An inductive switch tells the controller that a travelling table nears the left end of its stroke. It needs a target on the fixed gear rack.

- The rack is 20 mm high. Targets sit on its front face, at its first two screw holes, 100 mm apart; the switch meets the inner one.
- Each hole takes an M6 screw, 8 mm above the rack's lower edge, and has an 11 mm counterbore in the front face.
- The switch is 12 mm across and senses steel at up to 4 mm. Its centre passes 25 mm above the rack's lower edge, and its face 6 mm in front of the rack.
- The target's leading edge must lie 8 mm from the screw's centre.
- There is no load beyond the screw's clamping. 200 a year, two for each machine.

A small flat tab does the job: 16 × 36 mm, cut from 4 mm sheet.

Thickness comes from the sensing gap. The switch passes 6 mm in front of the rack, so 4 mm of steel leaves 2 mm, half the switch's range.

Height comes from its path. The switch covers 19 to 31 mm above the rack's lower edge. The tab starts flush with that edge and ends at 36 mm, 5 mm beyond the switch.

Width is 8 mm to each side of the screw. That puts the leading edge where it is wanted and bridges the 11 mm counterbore, so the screw clamps on solid metal.

Mild steel is what the switch senses best. The tab is laser-cut with its 6.6 mm hole and 2 mm corner radii, then zinc-plated; it needs no bend and no machining.

The model, in build123d:

```python
"""Switch dog. The origin is the screw's centre on the face that meets the rack, 8 mm above the rack's lower edge; y points up, z toward the switch."""

from build123d import *

CLEARANCE = {3: 3.4, 4: 4.5, 5: 5.5, 6: 6.6, 8: 9, 10: 11, 12: 13.5, 16: 17.5}
RACK_HOLE_Y = 8
DOG_W = 16
DOG_L = 36
DOG_T = 4


def slab(x0, x1, y0, y1, z0, z1, mode=Mode.ADD):
    with Locations(((x0 + x1) / 2, (y0 + y1) / 2, (z0 + z1) / 2)):
        Box(abs(x1 - x0), abs(y1 - y0), abs(z1 - z0), mode=mode)


def drill(d, places, depth=None):
    with Locations(*places):
        Hole(d / 2, depth)


def clear(m, places, depth=None):
    drill(CLEARANCE[m], places, depth)


with BuildPart() as dog:
    slab(-DOG_W / 2, DOG_W / 2, -RACK_HOLE_Y, DOG_L - RACK_HOLE_Y, 0, DOG_T)
    fillet(dog.edges().filter_by(Axis.Z), 2)
    clear(6, [Pos()])

result = dog.part
```
